The can holds the motor of a drone's spinning-disc spray nozzle and leads the liquid to the disc. Its datum is the centre of its upper face, where a 54 mm stalk bolts on with four M3 screws on a 46 mm circle, at 45 degrees to the inlet. The motor body is 40 mm across, with its mounting face 26 mm down and two M3 threads 11 mm either side of the axis, square to the inlet. Its 8 mm shaft runs on to an 80 mm disc at 15,000 rpm and needs an 8 x 14 x 4 seal just below the motor. An M10 x 1.5 elbow, with 8 mm of thread under a 15 mm shoulder, enters from the side, 35 mm down, bringing up to 7.5 L/min of pesticide. At the lower end a guard clips round a 50 mm neck, into a 49 mm groove 3 to 6 mm from the end. Nothing may reach lower than 65 mm. The motor takes 500 W and must stay cool. 6,000 a year.

Motor seat, seal seat and shaft passage must share one axis at 15,000 rpm, which makes this a turned part. Aluminium 6061-T6 also takes heat out of the motor. Anodising alone protects it from the pesticide, inside and out: powder coating doesn't reach down the 5 mm channel, and the heat that cures it would crack the anodising.

The body is 54 mm across and 60 mm long. A 40.2 mm pocket takes the motor and leaves a 6.9 mm wall, enough for the four M3 threads. The seal's bore follows at once, then a 9 mm passage for the shaft.

Liquid enters 35 mm down, under the motor's floor, turns down a 5 mm channel 13 mm off the axis and leaves in an open well, 40 mm wide and 6 mm deep, above the disc. On its way it cools the solid metal below the motor. At 7.5 L/min it runs at 6.4 m/s, which costs about 0.3 bar: 0.2 bar for the speed itself and 0.1 bar for the sharp turn into the channel. The motor's long screws come up from the well through 28 mm of metal.

The elbow seals under its flat shoulder, but the can's round wall falls away by 1.1 mm at the shoulder's sides and would let pesticide out. The inlet therefore has a spot face 16 mm across and 1.3 mm deep. Its thread runs 10.5 mm in from the outside, which leaves 9.2 mm below the spot face for the elbow's 8 mm.

CAD program (FreeCAD, mm):

```python
"""Nozzle can."""

import math
import FreeCAD as App
import Part
from FreeCAD import Vector

CAN_D = 54
CAN_L = 60
CAN_POCKET = (40.2, 26)
CAN_SCREW_R = 23
CAN_INLET = 35
CAN_SPOT_FACE = (16, 1.3)  # diameter, depth; the elbow's shoulder seals on it
CAN_NECK = 50
CAN_WELL = (40, 6)
CAN_CHANNEL_X = -13
SPINNER_SCREW_Y = 11
SPINNER_SEAL = (14, 4)
SPINNER_SHAFT = 8


def polar(r, degrees):
    return r * math.cos(math.radians(degrees)), r * math.sin(math.radians(degrees))


def facing(at, way):
    """A place whose z looks along way."""
    return App.Placement(Vector(*at), App.Rotation(Vector(0, 0, 1), Vector(*way)))


def lathed(*profile):
    """The (r, z) profile revolved about z."""
    points = [Vector(r, 0, z) for r, z in profile]
    section = Part.Face(Part.makePolygon(points + points[:1]))
    return section.revolve(Vector(0, 0, 0), Vector(0, 0, 1), 360)


def drilled(body, table):
    """Jig holes: (place whose z looks out of the hole, diameter, depth, blind)."""
    for place, d, depth, *blind in table:
        drill = lathed((0, 1), (d / 2, 1), (d / 2, -depth), (0, -depth - (0.3 * d if blind else 0)))
        body = body.cut(drill.transformed(place.toMatrix()))
    return body


CAN_SCREWS = [facing((*polar(CAN_SCREW_R, 45 + 90 * k), 0), (0, 0, 1)) for k in range(4)]
CAN_PORT = facing((-CAN_D / 2, 0, -CAN_INLET), (-1, 0, 0))
CAN_OUTSIDE = [(CAN_D / 2 - 0.5, 0), (CAN_D / 2, -0.5), (CAN_D / 2, 6.5 - CAN_L), (CAN_NECK / 2, 6 - CAN_L), (CAN_NECK / 2, 0.4 - CAN_L), (CAN_NECK / 2 - 0.4, -CAN_L)]
CAN_FLOOR, CAN_SHAFT_D, CAN_GROOVE = CAN_WELL[1] - CAN_L, SPINNER_SHAFT + 1, (49, 3, 6)  # groove: diameter, from, to

(d, deep), (seal, seat) = CAN_POCKET, SPINNER_SEAL
can = lathed(
    *CAN_OUTSIDE,
    (CAN_WELL[0] / 2, -CAN_L),
    (CAN_WELL[0] / 2, CAN_FLOOR),
    (CAN_SHAFT_D / 2, CAN_FLOOR),
    (CAN_SHAFT_D / 2, -deep - seat),
    (seal / 2, -deep - seat),
    (seal / 2, -deep),
    (d / 2, -deep),
    (d / 2, 0),
)

groove, low, high = CAN_GROOVE
can = can.cut(lathed(
    (groove / 2, low - CAN_L),
    (CAN_NECK / 2, low - CAN_L),
    (CAN_NECK / 2, high - CAN_L),
    (groove / 2, high - CAN_L),
))

for y in (-SPINNER_SCREW_Y, SPINNER_SCREW_Y):
    can = can.cut(Part.makeCylinder(3.4 / 2, CAN_L - deep, Vector(0, y, -CAN_L)))

can = drilled(can, [(spot, 3, 8) for spot in CAN_SCREWS] + [(spot, 2.5, 11, True) for spot in CAN_SCREWS])
can = drilled(can, [
    (CAN_PORT, *CAN_SPOT_FACE),
    (CAN_PORT, 10, 10.5),
    (CAN_PORT, 8.5, 17, True),
    (App.Placement(Vector(CAN_CHANNEL_X, 0, CAN_FLOOR), App.Rotation(Vector(1, 0, 0), 180)), 5, -CAN_FLOOR - CAN_INLET, True),
])

result = can.removeSplitter()
Part.show(result)
```
